- Carries the small motor of a magnetic stirrer inside a round column. 1,500 are needed a year.
- Datum: motor axis, z = 0 on the plate's underside.
- Motor: hangs below, 70 g, 28 mm across. It has a pilot 10 mm across and 2 high, and M2.5 threads 8 mm either side of the axis.
- Three pillars, 12 mm across, end at z = 0 on a radius of 36 mm, at 90, 210 and 330 degrees, with M4 threads.
- The column's inside is 94 mm across.
- A rotor on the motor's shaft begins at z = 4. Its hub is 10 mm across.
- Speed up to 1,500 rpm, torque 8 mN·m. Dry.

The load is only a 70 g motor and its small torque, so a flat disc is enough. It is laser-cut from 2 mm DC01 and zinc plated, with no bend and no machining.

The thickness equals the height of the motor's pilot, which therefore ends flush with the top. That leaves 2 mm under the rotor, and the M2.5 heads stand just outside its hub.

The centre hole is 10.3 mm and the motor's screw holes are 2.9 mm. Three holes of 4.5 mm on the 36 mm radius take M4 screws into the pillars.

The disc is 86 mm across. This keeps 4.7 mm of metal outside each pillar hole and 4 mm of room to the column's wall, so the finished stirrer drops in without touching.

CAD program (CadQuery, mm):

```python
"""Stirrer plate."""

import math
import cadquery as cq

STIRRER_PILLAR_R = 36
STIRRER_PILLARS = [(STIRRER_PILLAR_R * math.cos(a), STIRRER_PILLAR_R * math.sin(a)) for a in map(math.radians, (90, 210, 330))]
STIRRER_PLATE_D = 86
STIRRER_PLATE_T = 2
STIRRER_MOTOR_SCREWS = [(-8, 0), (8, 0)]

plate = cq.Workplane("XY").circle(STIRRER_PLATE_D / 2).extrude(STIRRER_PLATE_T)
for d, places in ((10.3, [(0, 0)]), (2.9, STIRRER_MOTOR_SCREWS), (4.5, STIRRER_PILLARS)):
    plate = plate.cut(cq.Workplane("XY").pushPoints(places).circle(d / 2).extrude(STIRRER_PLATE_T))

result = plate
```
